Batteries and electronics of a survey drone go in from above, through the top half of its fairing, which must stay dry in light rain under a removable lid and carries no rotor thrust. With the origin at the aircraft's centre and z = 0 on the arm axes, it joins the lower half at z = 0 and closes over six radial sockets at 60° steps, 53.1 mm across from radius 336 to 354; the lid's flange, 356 x 566 mm, rests above a flat at z = 44, has a hollow of about 320 x 530 mm inside it, and is held by eight 9 mm receptacles at (±169, ±110) and (±60, ±275). Two packs of 190 x 76 mm at y = ±88 and plates of 270 x 100 mm at y = ±183, their outer corners cut back to a width of 208 mm over the last 37 mm, must pass the opening, and a 52 mm antenna needs a seat at x = ±250, z = 41 with M3 screws at y = ±19 and a central cable; 150 are needed a year.

A large opening, a flat for the lid and no thrust to carry suit formed sheet: PC, thermoformed, with a 1.3 mm wall, then trimmed and drilled in a jig.

The opening is 300 x 512 mm with cut corners, wide enough for the 270 mm plates. That leaves a narrow frame of thin sheet, so I raise a 4 mm upstand round the edge. It stiffens the rim and stops water that gets past the lid's seal. It starts 6 mm outside the opening, so it fits within the lid's hollow.

The bowl's sides draw in by 0.08 mm per millimetre of height, and the antenna seats have 8° of draft, so the piece comes off the tool. The stubs are 56 mm outside and leave 0.15 mm of glue round the sockets. Each antenna seat has a 16 mm cable hole and two 5 mm holes for closed rivet nuts, which let no water in past the screws.

CAD program (build123d, mm):

```python
"""Upper hull."""

import functools
import math
from bisect import bisect
from itertools import accumulate
from build123d import *

LOW = (Align.CENTER, Align.CENTER, Align.MIN)
HIGH = (Align.CENTER, Align.CENTER, Align.MAX)
ROTORS = [(300, 1, 34), (0, -1, 90), (60, 1, 151), (120, -1, 24), (180, 1, 89), (240, -1, 152)]  # bearing, hand (1: anticlockwise), blade angle
BEARINGS = [bearing for bearing, _, _ in ROTORS]
SKIN, SEAM_GAP = 1.3, 0.16
HULL_ROWS = [(-183, 90, 138, 168), (-143, 128, 186, 212), (-96, 151, 233, 258), (-51, 174, 267, 281), (-16, 187, 289, 291), (0, 190, 293, 293), (44, 190, 293, 293)]  # z, half width, nose, tail
HULL_DRAFT = 0.08  # of the wall above the seam
HULL_FULL = 3.3  # 2 would be an ellipse
STUB_END, STUB_D = 354, 56
STUB_ROWS = [(0, -40), (100, 10), (190, 39), (278, 34), (332, STUB_D / 2), (400, STUB_D / 2)]  # distance from the centre, radius
STUB_BLEND, BILGE_BLEND, CROWN_BLEND = 58, 40, 30
STUB_RUNOUT = 305  # from here outward the blend dies away
BELLY, TOP, TOP_ROUND = -148, 44, 5
CHINE_X, CHINE_Z, CHINE_TILT = 125, -126.5, 40  # the flat along each side that the legs sit on; its normal dips by CHINE_TILT
SEAT_X, SEAT_D = 250, 58  # round seats on and under the side stubs, drafted to come off the forming tool
SEAT_UP, SEAT_DOWN, SEAT_DRAFT, SEAT_ROUND = 41, -42, 8, 5
SEAT_SCREWS = [(0, -19), (0, 19)]
SEAT_HOLE = 16
HATCH, HATCH_ROUND = [(58, 256), (104, 242), (136, 204), (150, 146)], 40  # one quarter of the opening
COAMING_W, COAMING_H, COAMING_DRAFT, COAMING_ROUND = 6, 4, 15, 2  # the upstand round it stiffens its edge and keeps rain out
PANEL_Y, PANEL_Z, PANEL_TILT = 235.5, -115, 45  # a flat under the tail, 200 below the blades; its normal dips by PANEL_TILT
RIVET_HOLE = 5
LID_STUDS = [(u * x, v * y) for x, y in ((169, 110), (60, 275)) for u in (-1, 1) for v in (-1, 1)]  # captive; pushed to lock, a quarter turn to open
CATCH_HOLE = 9


def polar(radius, angle, z=0):
    return Vector(radius * math.cos(math.radians(angle)), radius * math.sin(math.radians(angle)), z)


CHINE_OUT = Vector(math.cos(math.radians(CHINE_TILT)), 0, -math.sin(math.radians(CHINE_TILT)))
CHINE_UP = Vector(-CHINE_OUT.Z, 0, CHINE_OUT.X)
CHINE = Plane((CHINE_X, 0, CHINE_Z), x_dir=CHINE_UP, z_dir=CHINE_OUT)
PANEL = Plane((0, PANEL_Y, PANEL_Z), x_dir=(1, 0, 0), z_dir=(0, math.cos(math.radians(PANEL_TILT)), -math.sin(math.radians(PANEL_TILT))))


def all_round(quarter):
    """A doubly symmetric outline from the corners of one quarter, anticlockwise."""
    half = [*quarter[::-1], *((-x, y) for x, y in quarter)]
    return [*half, *((-x, -y) for x, y in half)]


def rounded_outline(quarter, radius):
    with BuildSketch() as outline:
        Polygon(*all_round(quarter), align=None)
        fillet(outline.vertices(), radius)
    return outline.sketch


def through(rows, x):
    """The sizes at x on smooth curves through rows (x, size, ...)."""
    k = min(max(bisect(rows, (x,)) - 1, 0), len(rows) - 2)
    before, a, b, after = (rows[min(max(k + j, 0), len(rows) - 1)] for j in (-1, 0, 1, 2))
    step, sizes = b[0] - a[0], []
    t = min(max((x - a[0]) / step, 0), 1)
    for i in range(1, len(a)):
        rate = (b[i] - a[i]) / step
        beside = ((v[i] - u[i]) / (v[0] - u[0]) if u is not v else rate for u, v in ((before, a), (b, after)))
        p, q = (2 * r * rate / (r + rate) if r * rate > 0 else 0 for r in beside)
        sizes.append(a[i] + t * t * (3 - 2 * t) * (b[i] - a[i]) + step * t * (1 - t) * ((1 - t) * p - t * q))
    return sizes


def blend(a, b, width):
    return min(a, b) - width * max(1 - abs(a - b) / width, 0) ** 3 / 5


def off_hull(x, y, z):
    """How far a point lies outside the bowl and the six stubs that flow into it. Belly and top are domed here, and cut flat later."""
    wide, nose, tail = (size - HULL_DRAFT * max(z, 0) for size in through(HULL_ROWS, z))
    x, y, long = abs(x), abs(y), nose if y < 0 else tail
    size = ((x / wide) ** HULL_FULL + (y / long) ** HULL_FULL) ** (1 / HULL_FULL) + 1e-9
    side = (size - 1) / max(math.hypot((x / wide / size) ** 2 / wide, (y / long / size) ** 2 / long), 1 / long)
    inside = blend(-0.8 * side, z - BELLY + 6 + 10 * (1 - size**2), BILGE_BLEND)
    inside = blend(inside, TOP + 16 + 25 * (1 - size**2) - z, CROWN_BLEND)
    stub = min(math.hypot(y * c - x * s, z) - through(STUB_ROWS, x * c + y * s)[0] for c, s in ((1, 0), (0.5, math.sqrt(0.75))))
    return blend(max(math.hypot(x, y) - STUB_RUNOUT, 0) ** 2 / 80 - inside, stub, STUB_BLEND)


def on_hull(start, way):
    (x, y, z), (u, v, w), far = start, way, 0
    gap = lambda d: off_hull(x + u * d, y + v * d, z + w * d)
    while abs(here := gap(far)) > 1e-7:
        far -= max(here / max((gap(far + 0.01) - here) / 0.01, 0.3), -25)
    return start + way * far


def measured(curve, weight=lambda point: 1):
    """A curve over 0 to 1, paced by its length; and that length."""
    steps = [k / 30 for k in range(31)]
    fine = [curve(t) for t in steps]
    run = [0, *accumulate((b - a).length * weight(a) for a, b in zip(fine, fine[1:]))]
    return lambda share: curve(through(list(zip(run, steps)), run[-1] * share)[0]), run[-1]


@functools.cache
def hull_sections(bearing, hand, side, count=16, points=12):
    """Sections from seam to keel on one hand of a stub, from its round end to the web half way to the next: points with their normals."""
    axis = lambda t: polar(STUB_END * (1 - t), bearing)
    seam, seam_length = measured(lambda t: on_hull(axis(t), polar(1, bearing + hand * (30 + 60 * (1 - t) ** 4))))
    keel, keel_length = measured(lambda t: on_hull(axis(t), Vector(0, 0, side)))
    normal = lambda p: Vector([off_hull(*(p + d)) - off_hull(*(p - d)) for d in (Vector(0.01, 0, 0), Vector(0, 0.01, 0), Vector(0, 0, 0.01))]).normalized()
    sections = []
    for t in (k / count for k in range(count + 1)):
        share = lambda length: t * t + t * (1 - t) * 0.6 * STUB_END / length
        hub = axis(share(STUB_END))
        out, down = ((end - hub).normalized() for end in (seam(share(seam_length)), keel(share(keel_length))))
        section, _ = measured(lambda s: on_hull(hub, (out * math.cos(s * math.pi / 2) + down * math.sin(s * math.pi / 2)).normalized()), lambda p: 1 / (1 + (max(p.Z - TOP, 0) / 12) ** 2))
        sections.append([(p, normal(p)) for p in (section(j / points) for j in range(points + 1))])
    return sections


@functools.cache
def fairing(count):
    """Weights that turn points on a curve into the poles of a fair curve through them."""
    n, each = count - 1, range(count)
    spread = [[math.comb(n, j) * (i / n) ** j * (1 - i / n) ** (n - j) for j in each] for i in each]
    share = [[float(i == j) for j in each] for i in each]
    for _ in range(30):
        share = [[share[i][j] + (i == j) - sum(spread[i][k] * share[k][j] for k in each) for j in each] for i in each]
    return share


def faired(points):
    return [[sum(w * p[c] for w, p in zip(row, points)) for c in range(3)] for row in fairing(len(points))]


@functools.cache
def hull_loft(side, wall):
    """The solid on one side of the seam (1: above), wall inside the outer skin."""
    faces = []
    for bearing in (-60, 0, 60):
        for hand in (1, -1):
            sections = [[tuple(p - n * wall) for p, n in section] for section in hull_sections(bearing, hand, side)]
            poles = [faired(row) for row in zip(*(faired([(*s[0][:2], 0), *s[1:]]) for s in sections))]
            faces += [Face.make_bezier_surface([[(way * x, y, z) for x, y, z in row] for row in poles]) for way in (1, -1)]
    edges = [edge for face in faces for edge in face.edges()]
    seam = [edge for edge in edges if abs((edge @ 0.5).Z) < 1e-6]
    for bearing in BEARINGS:
        mouth = Wire([edge for edge in edges if (edge @ 0.5).dot(polar(1, bearing)) > STUB_END - 0.01])
        seam.append(Edge.make_line(mouth @ 0, mouth @ 1))
        faces.append(Face(Wire([*mouth.edges(), seam[-1]])))
    return Solid(Shell([*faces, Face(Wire(seam))]))


@functools.cache
def hull_form(side, wall):
    """That solid with its flats, seats and coaming."""
    seat = (SEAT_UP if side > 0 else -SEAT_DOWN) - wall
    with BuildPart() as boss:
        Cone(SEAT_D / 2 - wall + 30 * math.tan(math.radians(SEAT_DRAFT)), SEAT_D / 2 - wall, 30, align=HIGH)
        fillet(boss.faces().sort_by(Axis.Z)[-1].edges(), SEAT_ROUND - wall)
    coaming = offset(rounded_outline(HATCH, HATCH_ROUND), COAMING_W - 0.8 * wall)
    with BuildPart() as form:
        add(hull_loft(side, wall))
        if side > 0:
            split(bisect_by=Plane.XY.offset(TOP - wall), keep=Keep.BOTTOM)
            fillet(form.faces().sort_by(Axis.Z)[-1].edges(), TOP_ROUND - wall)
            extrude(Pos(0, 0, TOP - wall) * coaming, amount=COAMING_H, dir=(0, 0, 1), taper=COAMING_DRAFT)
            fillet(form.faces().sort_by(Axis.Z)[-1].edges(), COAMING_ROUND - wall)
        else:
            split(bisect_by=Plane.XY.offset(BELLY + wall), keep=Keep.TOP)
            with Locations(Rot(0, 0, 0), Rot(0, 0, 180)):
                with Locations(CHINE.offset(-wall)):
                    Box(140, 500, 30, align=LOW, mode=Mode.SUBTRACT)
            with Locations(PANEL.offset(-wall)):
                Box(240, 160, 30, align=LOW, mode=Mode.SUBTRACT)
        with Locations(*(Location((x, 0, side * seat), (90 - 90 * side, 0, 0)) for x in (-SEAT_X, SEAT_X))):
            add(boss.part)
    return form.part


def hull_shell(side):
    """It leaves room for the glue in the seam."""
    with BuildPart() as shell:
        add(hull_form(side, 0))
        add(hull_form(side, SKIN), mode=Mode.SUBTRACT)
        split(bisect_by=Plane((0, 0, side * SEAM_GAP / 2), z_dir=(0, 0, side)), keep=Keep.TOP)
    return shell.part


def seat_holes(z):
    """(x, y, z, diameter) of the holes in both seats at that height."""
    return [(way * SEAT_X + x, y, z, d) for way in (1, -1) for x, y, d in ((0, 0, SEAT_HOLE), *((*at, RIVET_HOLE) for at in SEAT_SCREWS))]


LAND_HOLES = [(x, y, TOP, CATCH_HOLE) for x, y in LID_STUDS]


def drills(holes):
    return [Solid.make_cylinder(d / 2, 4 * SKIN, Plane((x, y, z - 2 * SKIN))) for x, y, z, d in holes]


shell, hatch = hull_shell(1), rounded_outline(HATCH, HATCH_ROUND)
with BuildPart() as hull:
    add(shell)
    extrude(Pos(0, 0, TOP) * hatch, amount=2 * COAMING_H, mode=Mode.SUBTRACT)
    add(drills(LAND_HOLES + seat_holes(SEAT_UP)), mode=Mode.SUBTRACT)

result = hull.part
```
